Inside a dispenser's hood, a sliding polycarbonate shield needs a track that carries it, ends its 100 mm travel both ways and lets felt pads brake it at about 4 N. The track hangs from three hood posts with 2.9 mm screws at (0, 0), (115, 0) and (115, 99), x pointing to the rear; its upper face, level with the posts' ends, carries the shield. Two pegs, 5.9 mm thick and 46 mm apart, reach 7.5 mm down from the shield on the line y = 67; pushed in, they stand at x = 95 and 141. Steel spacers on their ends press 12 mm felt pads up against the track, and the pads should be squeezed to 2.5 mm. A sensor below, held by one M3 screw at (-5, 48), sees the front spacer when the shield is out. The hood's walls leave room from x = -12.7 to 150.7. The mechanism runs dry, and 1,000 are built each year.

The pegs fix the thickness: 7.5 mm less 2.5 mm of felt leaves 5 mm. That makes the track a flat plate, so I cut it by laser from acetal sheet and need no mould. Acetal slides on the polycarbonate shield without grease.

One slot guides both pegs. At 6.3 mm wide it gives them 0.4 mm of play. Its length is the travel plus the pegs' spacing and thickness, 100 + 46 + 5.9 = 151.9 mm, so its round ends are the stops in both directions.

The plate runs from x = -11.5 to 149. The pads' edges reach -11 and 147, so they stay fully on the plate and the braking force stays even; the hood's walls are still clear by more than 1 mm. At the rear the plate widens to reach the third post.

The sensor's M3 thread is cut straight into the acetal, which fixes the sensor's place relative to the slot. A 75 x 39 mm opening lies beside the slot.

The part in build123d (millimetres):

```python
"""Cover guide. The first screw, the brief's (0, 0), is at (155, -7) here; the underside lies on z = 0."""

from build123d import *

COVER_AT = (124, -1, 203)
COVER_TRAVEL = 100
COVER_BOSSES = [(126, 61), (172, 61)]
GUIDE_T = 5
GUIDE_SCREWS = [(155, -7), (270, -7), (270, 92)]
PAD_D = 12
COVER_SENSOR = (COVER_AT[0] + COVER_BOSSES[0][0] - COVER_TRAVEL, COVER_AT[1] + COVER_BOSSES[0][1] - PAD_D / 2 - 1)
SENSOR_HOLE = 12  # from the sensing face
CLEAR = {3: 3.4, 4: 4.5}
Z = Vector(0, 0, 1)
BASE = (Align.CENTER, Align.CENTER, Align.MIN)
CUT = Mode.SUBTRACT


def facing(at, way, x=None):
    """A place at a point, with its z along way."""
    return Plane(origin=at, x_dir=x, z_dir=way).location


def patch(xs, ys, r=0, mode=Mode.ADD):
    with Locations((sum(xs) / 2, sum(ys) / 2)):
        w, h = abs(xs[1] - xs[0]), abs(ys[1] - ys[0])
        RectangleRounded(w, h, r, mode=mode) if r else Rectangle(w, h, mode=mode)


def outline(points, mode=Mode.ADD):
    """A polygon of (x, y), or (x, y, corner radius)."""
    face = Face(Wire.make_polygon([p[:2] for p in points]))
    for p in points:
        if len(p) > 2:
            face = face.fillet_2d(p[2], [face.vertices().sort_by_distance((*p[:2], 0))[0]])
    add(face if face.normal_at().Z > 0 else -face, mode=mode)


def bore(mouths, way, d, depth, mode=CUT):
    with Locations(*[facing(p, way) for p in mouths]):
        Cylinder(d / 2, depth, align=BASE, mode=mode)


x0, x1, y = COVER_SENSOR[0], COVER_AT[0] + COVER_BOSSES[1][0], COVER_AT[1] + COVER_BOSSES[0][1]
with BuildPart() as guide:
    with BuildSketch():
        outline([(143.5, -13, 3), (304, -13, 3), (304, 99, 3), (250, 99, 3), (230, 76, 10), (143.5, 76, 3)])
        with Locations(((x0 + x1) / 2, y)):
            SlotOverall(x1 - x0 + 5.9, 6.3, mode=CUT)
        patch((180, 255), (3, 42), 8, CUT)
    extrude(amount=GUIDE_T)
    bore([(*p, 0) for p in GUIDE_SCREWS], Z, CLEAR[3], GUIDE_T)
    bore([(COVER_SENSOR[0], COVER_SENSOR[1] - SENSOR_HOLE, 0)], Z, 3, GUIDE_T)

result = guide.part
```
